Grippers are bolted to a robot's last axis through this flange, which must present the standard face ISO 9409-1-50-4-M6: Ø63 rim, Ø31.5 recess, four M6 threads and a Ø6 pin hole on a 50 mm circle. That face lies 25 mm in front of the output face of a reducer, which is Ø58 with a 24 mm centre hole, eight M4 threads on a 50 mm circle starting at 22.5°, and a hole for a Ø4 pin on the same circle at 0°. The load is 20 kg with its centre 60 mm ahead and 60 mm aside, and the drive gives up to 56 N m. Grease must stay in and coolant out, and a 6 mm gauge must find the axis's zero at the rim. Grippers are changed often. 400 a year.

Both hole patterns share the 50 mm circle, so the reducer's eight screws must stand between the tool's holes. At 22.5° apart the spacing is 9.8 mm, and with 7.5 mm counterbores 3 mm of metal remains beside each M6 thread. The counterbores are 6 mm deep, so the M4 heads lie 2 mm below the face and a gripper sits flat.

I use C45 because the threads and pin hole see frequent tool changes, and aluminium would wear. It is phosphated, a thin coat that spares the fits.

A spigot, 3 mm high and 0.04 mm under the 24 mm hole, centres the flange. A Ø4 pin clocks it, and the screws carry the 56 N m by friction. An O-ring groove of 34 mm mean diameter lies inside the screws, so grease from the centre hole does not reach them. A slot at the back of the rim takes the 6 mm zero gauge. It is milled from the rim inward, 6 mm wide and 2.5 mm deep, with a flat floor, and keeps its full width for 8 mm from the back face. Cut from behind to the same depth, it would have a round inner end and be only 5.87 mm wide where it meets the rim, so the gauge would not enter. Between its floor and the hole for the Ø4 pin 2 mm of metal remains.

The shape is round but for the slot, so it is turned, then drilled, tapped and reamed, and the slot is milled.

The part in CadQuery (millimetres):

```python
"""Tool flange. z = 0 is the spigot's end; the reducer's output face lies at z = 3, and the gripper's face at z = 28."""

import cadquery as cq

HAND = 150  # wrist centre to the flange face
PLAY = 0.04
GROOVE_W = 3
GROOVE_DEPTH = 1.5
DRILL_POINT = 0.182  # length of a drill's point in diameters: 140 degrees on the mill
ZERO_W = 6  # the zero slots: a gauge of this thickness drops into the two marks of a joint only at its zero

TOOL_X, TOOL_SPIGOT = 125, 3
TOOL_LENGTH = HAND - TOOL_X + TOOL_SPIGOT
TOOL_D = 63  # ISO 9409-1-50-4-M6
RECESS_D, RECESS_DEPTH = 31.5, 6
EDGE = 0.5
SPIGOT_D = 24 - PLAY
OUT_CIRCLE = 50
WAVE_OUT_SCREWS = 8
WAVE_OUT_START = 22.5
WAVE_DOWEL_LENGTH = 12


def blind_hole(d, depth, core, deep):
    """The room of a tapped or reamed hole, down from the origin, with its core drilled deeper."""
    return (
        cq.Workplane("XZ")
        .polyline([
            (0, 0),
            (d / 2, 0),
            (d / 2, -depth),
            (core / 2, -depth),
            (core / 2, -deep),
            (0, -deep - DRILL_POINT * core),
        ])
        .close()
        .revolve(360, (0, 0, 0), (0, 1, 0))
        .val()
    )


# turned blank
r_spigot, r_tool, r_recess = SPIGOT_D / 2, TOOL_D / 2, RECESS_D / 2
result = (
    cq.Workplane("XZ")
    .polyline([
        (0, 0),
        (r_spigot - EDGE, 0),
        (r_spigot, EDGE),
        (r_spigot, TOOL_SPIGOT),
        (r_tool - EDGE, TOOL_SPIGOT),
        (r_tool, TOOL_SPIGOT + EDGE),
        (r_tool, TOOL_LENGTH - EDGE),
        (r_tool - EDGE, TOOL_LENGTH),
        (r_recess + EDGE, TOOL_LENGTH),
        (r_recess, TOOL_LENGTH - EDGE),
        (r_recess, TOOL_LENGTH - RECESS_DEPTH),
        (0, TOOL_LENGTH - RECESS_DEPTH),
    ])
    .close()
    .revolve(360, (0, 0, 0), (0, 1, 0))
)

# reducer 6 screws
result = (
    result.faces(">Z").workplane(origin=(0, 0, TOOL_LENGTH))
    .polarArray(OUT_CIRCLE / 2, WAVE_OUT_START, 360, WAVE_OUT_SCREWS)
    .cboreHole(4.5, 7.5, 6)
)

# tool holes
tool_hole = blind_hole(6, 11, 5, 14)
result = (
    result.faces(">Z").workplane(origin=(0, 0, TOOL_LENGTH))
    .polarArray(25, 45, 360, 4)
    .cutEach(lambda loc: tool_hole.moved(loc), True)
)

# tool dowel hole
tool_dowel = cq.Workplane(obj=blind_hole(6, 7, 5.8, 7.6))
result = result.cut(tool_dowel.translate((0, -25, TOOL_LENGTH)))

# clocking dowel hole, between two of the reducer's screws
clock_depth = WAVE_DOWEL_LENGTH / 2
clock_dowel = cq.Workplane(obj=blind_hole(4, clock_depth, 3.8, clock_depth + 0.6))
result = result.cut(
    clock_dowel.rotate((0, 0, 0), (1, 0, 0), 180).translate((OUT_CIRCLE / 2, 0, TOOL_SPIGOT))
)

# O-ring groove
result = result.cut(
    cq.Workplane("XY", origin=(0, 0, TOOL_SPIGOT))
    .circle((34 + GROOVE_W) / 2)
    .circle((34 - GROOVE_W) / 2)
    .extrude(GROOVE_DEPTH)
)

# zero slot: milled from the rim inward, so that the gauge meets its full width
result = result.cut(
    cq.Workplane("XY", origin=(29, 0, TOOL_SPIGOT))
    .box(3, ZERO_W, 22, centered=(False, True, True))
    .edges("|X")
    .fillet(ZERO_W / 2 - 0.01)
)
```
